- Lower half of a water valve; five stand in a row at 64 mm pitch. Four carry diaphragm valves, and the fifth a check valve that is fed from its side port.
- Datum: crossing of the port axes. Through ports along ±x join the row; the side port points to +y.
- Each port takes a plug-in nose: 14.2 mm, then 16.8 mm across, O-ring 14 × 1.78 between them at 21.2 mm from the centre, groove for a 1.6 mm wire clip at 26.4 mm.
- Top face and valve seat at z = 16. The diaphragm needs a 7 mm seat bore and seals on a ring 27 to 31.2 mm across. Caps are held by four M4 screws on a 36 mm square.
- Bracket face at z = -12; pilot holes for 4.8 mm tapping screws at (20, 30) and (-20, -30), driven from above.
- Water at 8.6 bar, up to 50 °C.
- 3,000 a year.

Water must pass straight through to the next valve and also reach a seat in the middle. A ring-shaped gallery round the seat does both, and a duct from under the seat crosses it to the side port. The same passages serve the check valve with the flow reversed, so 3,000 bodies come from one mould.

I mould it in 30% glass-filled polypropylene, with walls of about 3 mm, 0.8 degrees of draft and a slide for each port. Each port bore is 17.1 mm and squeezes the O-ring by about 18%. Cross slots 2 mm wide hold the wire clip. The ports end 31.5 mm from the centre and leave 1 mm between neighbours.

At 8.6 bar a cap lifts with up to 0.86 × π × 15.6² = 657 N, or 164 N a screw. Plastic threads creep under such a lasting load, so brass inserts 8 mm long are moulded in, tied to the body by ribs. Two open-ended foot slots let the base shift along y.

The part in FreeCAD (millimetres):

```python
"""Valve base."""

import FreeCAD as App
import Part
from FreeCAD import Vector
from math import asin, cos, degrees, radians, sin, tan

BASE_TOP, BASE_FOOT, CHAMBER_R, WALL, DRAFT = 16, -12, 13.5, 3, 0.8
BOSS_PITCH, BOSS_R, INSERT_D, INSERT_L, BOSS_CORE = 36, 5.2, 5, 8, 4.3
FOOT_AT = (20, 30)
FOOT_FROM = 26
FOOT_END = 36
FOOT_W = 11
FOOT_SLOT = 5.2
SEAT_D, SEAT_OUT, DUCT_D = 7, 11.5, 6.5
SOCKET_R, SOCKET_END, SOCKET_BORE, SOCKET_STEP, NOSE_BORE, NOSE_END = 11, 31.5, 17.1, 20, 14.5, 17
SPIGOT_BORE = 10
GROOVE_AT = 26.4
GROOVE_W = 2
SLOT_FLOOR = 6
EDGE = 0.5

BOSSES = [(x, y) for x in (-BOSS_PITCH / 2, BOSS_PITCH / 2) for y in (-BOSS_PITCH / 2, BOSS_PITCH / 2)]
PORTS = (0, 180, 90)  # right, left, and the one under the seat

ORIGIN, X, Y, Z = Vector(0, 0, 0), Vector(1, 0, 0), Vector(0, 1, 0), Vector(0, 0, 1)


def polygon(points):
    """Closed wire through the points."""
    return Part.makePolygon(points + points[:1])


def turned(*points):
    """Round piece about Z from its half section (radius, height)."""
    return Part.Face(polygon([Vector(r, 0, z) for r, z in points])).revolve(ORIGIN, Z, 360)


def port_core(to_seat):
    """Bore of a port along its own axis: lead-in, seat of the O-ring, pilot of the nose, and the way on, which narrows to the duct."""
    bore, pilot, duct = SOCKET_BORE / 2, NOSE_BORE / 2, DUCT_D / 2
    way = [(pilot, NOSE_END), (SPIGOT_BORE / 2, NOSE_END), (duct, CHAMBER_R + 1), (duct - 0.2, 0), (0, 0)] if to_seat else [(pilot - 0.1, CHAMBER_R - WALL), (0, CHAMBER_R - WALL)]
    return turned((0, SOCKET_END), (bore + 0.6, SOCKET_END), (bore + 0.1, SOCKET_END - 1.5), (bore, SOCKET_STEP), (pilot, SOCKET_STEP), *way)


def foot_section(z, inset):
    """Slotted foot, open at its end, with every side drawn in by the inset."""
    x, outer, slot, end = FOOT_AT[0], FOOT_W / 2 - inset, FOOT_SLOT / 2 + inset, FOOT_END - inset
    a, b = Vector(x - outer, end, z), Vector(x - outer, FOOT_FROM, z)
    c, d = Vector(x + outer, FOOT_FROM, z), Vector(x + outer, end, z)
    e, f = Vector(x + slot, end, z), Vector(x + slot, FOOT_FROM, z)
    g, h = Vector(x - slot, FOOT_FROM, z), Vector(x - slot, end, z)
    return Part.Wire([
        Part.makeLine(a, b),
        Part.Arc(b, Vector(x, FOOT_FROM - outer, z), c).toShape(),
        Part.makeLine(c, d),
        Part.makeLine(d, e),
        Part.makeLine(e, f),
        Part.Arc(f, Vector(x, FOOT_FROM - slot, z), g).toShape(),
        Part.makeLine(g, h),
        Part.makeLine(h, a),
    ])


def slot_section(z, radius):
    """Slot along Y, from the seat to short of the chamber wall."""
    end = CHAMBER_R - 3
    a, b = Vector(radius, 0, z), Vector(radius, end, z)
    c, d = Vector(-radius, end, z), Vector(-radius, 0, z)
    return Part.Wire([
        Part.makeLine(a, b),
        Part.Arc(b, Vector(0, end + radius, z), c).toShape(),
        Part.makeLine(c, d),
        Part.Arc(d, Vector(0, -radius, z), a).toShape(),
    ])


def rib_section(z, inset):
    """Rib across the chamber, from boss to boss, drawn in by the inset."""
    x, y = BOSS_PITCH / 2 * 2 ** 0.5 - inset, WALL / 2 - inset
    return polygon([Vector(-x, -y, z), Vector(x, -y, z), Vector(x, y, z), Vector(-x, y, z)])


def arc_wall(centre, radius, start, end):
    """Drafted wall above the parting, round the centre; with no radius it rounds an inner corner."""
    out = Vector(cos(radians(start)), sin(radians(start)), 0)
    top = centre + out * (radius - upper_inset) + Vector(0, 0, BASE_TOP)
    return Part.makeLine(centre + out * radius, top).revolve(centre, Z, end - start)


def rib_wall(start, end, inward):
    """Drafted flat wall above the parting."""
    rise = inward * upper_inset + Vector(0, 0, BASE_TOP)
    return Part.Face(polygon([start, end, end + rise, start + rise]))


def cap(walls, z):
    """Flat face that closes the walls at a height; the walls follow one another round the outline."""
    return Part.Face(Part.Wire([
        edge for wall in walls for edge in wall.Edges
        if not edge.Degenerated and all(abs(v.Z - z) < 1e-6 for v in edge.Vertexes)
    ]))


floor, duct = BASE_FOOT + WALL, DUCT_D / 2 + 2.2
lean = (BASE_TOP - floor) * tan(radians(DRAFT))
upper_inset = BASE_TOP * tan(radians(DRAFT))
lower_inset = -BASE_FOOT * tan(radians(DRAFT))
chamber_r = CHAMBER_R + WALL + lean

# Both ways from the parting; below it the chamber, ribs and bosses are drafted each on its own, and meet in sharp corners
half = WALL / 2
boss_at = Vector(BOSS_PITCH / 2 * 2 ** 0.5, 0, 0)
near = (chamber_r ** 2 - half ** 2) ** 0.5
far = boss_at.x - (BOSS_R ** 2 - half ** 2) ** 0.5
at_chamber, at_boss = degrees(asin(half / chamber_r)), degrees(asin(half / BOSS_R))
quarter = [
    arc_wall(ORIGIN, chamber_r, at_chamber, 90 - at_chamber),
    arc_wall(Vector(near, half, 0), 0, at_chamber, 90),
    rib_wall(Vector(near, half, 0), Vector(far, half, 0), Vector(0, -1, 0)),
    arc_wall(Vector(far, half, 0), 0, 90, 180 - at_boss),
    arc_wall(boss_at, BOSS_R, 180 + at_boss, 540 - at_boss),
    arc_wall(Vector(far, -half, 0), 0, 180 + at_boss, 270),
    rib_wall(Vector(far, -half, 0), Vector(near, -half, 0), Vector(0, 1, 0)),
    arc_wall(Vector(near, -half, 0), 0, 270, 360 - at_chamber),
]
walls = [wall.rotated(ORIGIN, Z, turn) for turn in (315, 225, 135, 45) for wall in quarter]
shell = Part.makeShell(walls + [cap(walls, 0), cap(walls, BASE_TOP)])
shell.sewShape()
upper = Part.makeSolid(shell)

lower = Part.makeCone(chamber_r, chamber_r - lower_inset, -BASE_FOOT, ORIGIN, -Z).rotated(ORIGIN, Z, 45)
rib = Part.makeLoft([rib_section(0, 0), rib_section(BASE_FOOT, lower_inset)], True, True)
for turn in (45, -45):
    lower = lower.fuse(rib.rotated(ORIGIN, Z, turn))
boss = Part.makeCone(BOSS_R, BOSS_R - lower_inset, -BASE_FOOT, boss_at, -Z)
for turn in (45, 135, 225, 315):
    lower = lower.fuse(boss.rotated(ORIGIN, Z, turn))
base = upper.fuse(lower.removeSplitter()).removeSplitter()

# feet: slotted, and screwed down from above
foot = Part.makeLoft([foot_section(0, 0), foot_section(BASE_FOOT, lower_inset)], True, True)
for turn in (0, 180):
    base = base.fuse(foot.rotated(ORIGIN, Z, turn))

socket = Part.makeCylinder(SOCKET_R, SOCKET_END, ORIGIN, X)
for turn in PORTS:
    base = base.fuse(socket.rotated(ORIGIN, Z, turn)).removeSplitter()

# gallery
base = base.cut(turned((SEAT_OUT / 2, BASE_TOP), (CHAMBER_R, BASE_TOP), (CHAMBER_R - lean, floor), (SEAT_OUT / 2 + lean, floor)))

# duct from under the seat, across the gallery
duct_body = Part.makeCylinder(duct, CHAMBER_R + 1, ORIGIN, Y)
duct_foot = Part.Face(polygon([
    Vector(-duct, 0, 0), Vector(-duct - lean / 2, 0, floor), Vector(duct + lean / 2, 0, floor), Vector(duct, 0, 0),
])).extrude(Vector(0, CHAMBER_R + 1, 0))
base = base.fuse(duct_body.fuse(duct_foot).removeSplitter()).removeSplitter()
base = base.cut(turned((0, -DUCT_D / 2), (SEAT_D / 2 - lean, -DUCT_D / 2), (SEAT_D / 2, BASE_TOP), (0, BASE_TOP)))

# cored under the duct
base = base.cut(Part.makeLoft([
    slot_section(BASE_FOOT, DUCT_D / 2),
    slot_section(BASE_FOOT + 2 * WALL, DUCT_D / 2 - 2 * WALL * tan(radians(2 * DRAFT))),
], True, True))

# slots for the wire clip
slot_depth = SOCKET_R + EDGE - SLOT_FLOOR
clip_slots = [
    Part.makeBox(GROOVE_W, slot_depth, 3 * SOCKET_R, Vector(GROOVE_AT - GROOVE_W / 2, y, -1.5 * SOCKET_R))
    for y in (SLOT_FLOOR, -SLOT_FLOOR - slot_depth)
]
for turn in PORTS:
    core = port_core(turn == 90).rotated(ORIGIN, Y, 90)
    base = base.cut(core.rotated(ORIGIN, Z, turn))
    for clip_slot in clip_slots:
        base = base.cut(clip_slot.rotated(ORIGIN, Z, turn))

# bosses: cored through; an insert is moulded in above
boss_core = turned(
    (0, BASE_FOOT), (BOSS_CORE / 2, BASE_FOOT), (BOSS_CORE / 2 - lean / 2, 0),
    (1.9, 0), (2.05, BASE_TOP), (0, BASE_TOP),
)
for x, y in BOSSES:
    base = base.cut(boss_core.translated(Vector(x, y, 0)))
    base = base.cut(Part.makeCylinder(INSERT_D / 2, INSERT_L, Vector(x, y, BASE_TOP - INSERT_L)))

result = base.removeSplitter()
Part.show(result)
```
